Job: take the drive off a small brushed motor and pass it to a crown gear whose axis crosses the motor's at a right angle. Distances run from the motor's front face, along its shaft.

- Motor shaft: 2 mm round, knurled near the motor. It is free from 1.6 mm to its tip at 9.4 mm.
- Crown gear: 38 teeth, module 0.5, 20° pressure angle. Its axis is at 16.5 mm. Its teeth lie between 5.9 and 7.1 mm, with tips 1.72 mm and roots 2.8 mm from the motor's axis.
- Ratio 4.75 to 1.
- Up to 12,300 rpm, and 0.8 mN·m at the current limit, in both directions.
- Screw posts stand 4.5 mm above and below the motor's axis.
- Greased, indoors. Two in each robot, 6,000 a year.

A ratio of 4.75 on 38 teeth leaves eight teeth. At module 0.5 their root circle is only 3.2 mm across, so the ring round a 2 mm shaft is about 0.6 mm thick. A press fit there would strain it right under the teeth.

I therefore split the two jobs. A plain collar, 4.6 mm in diameter and 3 mm long, grips the knurled part of the shaft with a 1.96 mm bore and a 1.3 mm wall. Under the teeth the bore is 2.02 mm and free. The collar's bore is held to ±0.035 mm. At the loose end little squeeze is left, and the knurl carries the torque.

The teeth are 4.2 mm long and end flush with the shaft's tip, so they cover the crown's teeth with room at both ends. A profile shift of 0.4 thickens their roots. The tooth force is only about 0.4 N (0.8 mN·m at 2 mm), which moulded acetal carries.

The part in FreeCAD (millimetres):

```python
"""Motor pinion. z = 0 is the step between collar and teeth, 5.2 mm from the motor's front face; z runs toward the shaft's tip."""

import math
import FreeCAD as App
import Part
from FreeCAD import Vector

LEAD_IN = 0.3
MODULE, PRESSURE_ANGLE, BACKLASH = 0.5, 20, 0.1
MOTOR_TEETH = 8
MOTOR_SHIFT = 0.4
MOTOR_PINION_L, MOTOR_PINION_BORE = 4.2, 2.02
COLLAR_D, COLLAR_L, COLLAR_BORE = 4.6, 3, 1.96  # the pinion's plain collar is pressed on the knurled shaft; the thin ring under its teeth is not strained


def polar(radius, degrees):
    return Vector(radius * math.cos(math.radians(degrees)), radius * math.sin(math.radians(degrees)), 0)


def involute(angle):
    return math.tan(angle) - angle


def tooth_half_angle(teeth, shift, radius):
    """Half the angle that a tooth fills at that radius, without backlash."""
    alpha = math.radians(PRESSURE_ANGLE)
    base = MODULE * teeth / 2 * math.cos(alpha)
    return (math.pi / 2 + 2 * shift * math.tan(alpha)) / teeth + involute(alpha) - involute(math.acos(min(base / radius, 1)))


def gear_outline(teeth, shift, addendum=1, dedendum=1.25):
    """Involute teeth; the first stands on x."""
    pitch = MODULE * teeth / 2
    root, tip = pitch + MODULE * (shift - dedendum), pitch + MODULE * (shift + addendum)
    flank = [(r, math.degrees(tooth_half_angle(teeth, shift, r) - BACKLASH / 4 / pitch)) for r in (root, (root + tip) / 2, tip)]
    step = 360 / teeth
    edges = []
    for k in range(teeth):
        rising, falling = ([polar(r, k * step + way * half) for r, half in flank] for way in (-1, 1))
        edges += [
            Part.Arc(*rising).toShape(),
            Part.LineSegment(rising[-1], falling[-1]).toShape(),
            Part.Arc(*reversed(falling)).toShape(),
            Part.LineSegment(falling[0], polar(root, (k + 1) * step - flank[0][1])).toShape(),
        ]
    return Part.Face(Part.Wire(edges))


tight, free = COLLAR_BORE / 2, MOTOR_PINION_BORE / 2
teeth = gear_outline(MOTOR_TEETH, MOTOR_SHIFT, addendum=0.9, dedendum=1.2).extrude(Vector(0, 0, MOTOR_PINION_L))
collar = Part.makeCylinder(COLLAR_D / 2, COLLAR_L, Vector(0, 0, -COLLAR_L))
pinion = teeth.fuse(collar).removeSplitter()
pinion = pinion.cut(Part.makeCylinder(tight, COLLAR_L, Vector(0, 0, -COLLAR_L)))
pinion = pinion.cut(Part.makeCylinder(free, MOTOR_PINION_L))
pinion = pinion.cut(Part.makeCone(tight + LEAD_IN, tight, LEAD_IN, Vector(0, 0, -COLLAR_L)))

result = pinion.removeSplitter()
Part.show(result)
```
